This piece closes one bay on top of a beam made of two hollow tubes, 200 mm wide with 4 mm walls, lying side by side, and ties them together. The bay is 552 mm long between the seams to its neighbours, and the beam is 400 mm wide. Measure from the left seam and the front edge.

- M4 threads in the tubes: six at 92 mm pitch from 46 mm, in rows at 22 and 388 mm.
- M6 threads for slide feet: 69, 207, 345 and 483 mm along, at 120 and 220 mm across.
- M6 for a chain end: 62 mm along, at 300 and 360 mm.
- M6 for a socket panel: 370 mm along, at 268 and 368 mm.

The feet stand on top and press with up to 1 kN on about 1,200 mm² round each bolt. One per machine, ten a year.

A flat cover with 24 holes is laser work. I use 5052 sheet, 2 mm thick, 551 × 400 mm. Half a millimetre is held back at each seam, so neighbouring sheets never push each other off their holes.

Squeezing between feet and tubes does the sheet no harm: 1,000 N on 1,200 mm² is 0.8 MPa, and a tightened bolt adds about 8. Bending asks more of it. The foot bolts at 120 mm stand near the middle of a tube's 4 mm top wall, which gives 0.5 to 1.3 mm under 1 kN, depending on how stiffly the side walls hold it. The sheet follows, at about 45 MPa against a yield of 160. Lying loose on the wall, it adds only (2/4)³, an eighth, to the wall's stiffness. A 4 mm sheet would add as much as the wall itself and nearly halve the give. No limit is set on that give, so I keep 2 mm, which is enough for handling and for tying the tubes. If the feet need a stiffer seat, the tubes' walls or all the sheets under the feet must be thicker.

The twelve edge holes are 4.5 mm for M4 and the other twelve are 6.6 mm for M6. That clearance lets one sheet meet threads in two separate tubes. The feet, chain end and panel bolt through the sheet into the tubes, so it carries none of their pull. The long edges are within reach of hands and are deburred.

The part in CadQuery (millimetres):

```python
"""Middle deck."""

import cadquery as cq

CLEARANCE = {4: 4.5, 6: 6.6}
BEAM_START = -14
BEAM_L = 2300
BEAM_END = BEAM_START + BEAM_L
TUBE_W = 200
BEAM_W = 2 * TUBE_W
DECK_T, DECK_GAP = 2, 1
FIRST_SEAM, SHEET_L = 450, 552
SEAMS = [BEAM_START, *(FIRST_SEAM + k * SHEET_L for k in range(4)), BEAM_END]
DECK_ROWS, DECK_PITCH = (22, 388), SHEET_L / 6
PAD_SCREWS = 100
PAD_PITCH = SHEET_L / 4
PAD_X = [FIRST_SEAM + (k + 0.5) * PAD_PITCH for k in range(13)]
LONG_Y = 170
LINK_PITCH = 40
LINK_HOLES = 60
LONG_BEND_X, LONG_CHAIN_Y, LONG_RUNS = 204, 330, (22, 6)  # links in the fixed and the moving run
LONG_FIXED_X = LONG_BEND_X + (LONG_RUNS[0] - 0.5) * LINK_PITCH
PANEL_X = 1340
PANEL_Y = 318
PANEL_SCREWS = (32, 100)


def span(width):
    return -width / 2, width / 2


DECK_SCREWS = [(FIRST_SEAM + (k + 0.5) * DECK_PITCH, y) for k in range(20) for y in DECK_ROWS]
DECK_HOLES = [(x, y, 4) for x, y in DECK_SCREWS]
DECK_HOLES += [(x, LONG_Y + y, 6) for x in PAD_X for y in span(PAD_SCREWS)]
DECK_HOLES += [(LONG_FIXED_X, LONG_CHAIN_Y + y, 6) for y in span(LINK_HOLES)]
DECK_HOLES += [(PANEL_X + PANEL_SCREWS[0], PANEL_Y + y, 6) for y in span(PANEL_SCREWS[1])]
k = 2

start, end = SEAMS[k : k + 2]
sheet = cq.Workplane("XY", origin=(DECK_GAP / 2, 0, 0)).box(
    end - start - DECK_GAP, BEAM_W, DECK_T, centered=False
)
for size in (4, 6):
    points = [(x - start, y) for x, y, d in DECK_HOLES if d == size and start < x < end]
    sheet = (
        sheet.faces(">Z")
        .workplane(origin=(0, 0, DECK_T))
        .pushPoints(points)
        .hole(CLEARANCE[size])
    )

result = sheet
```
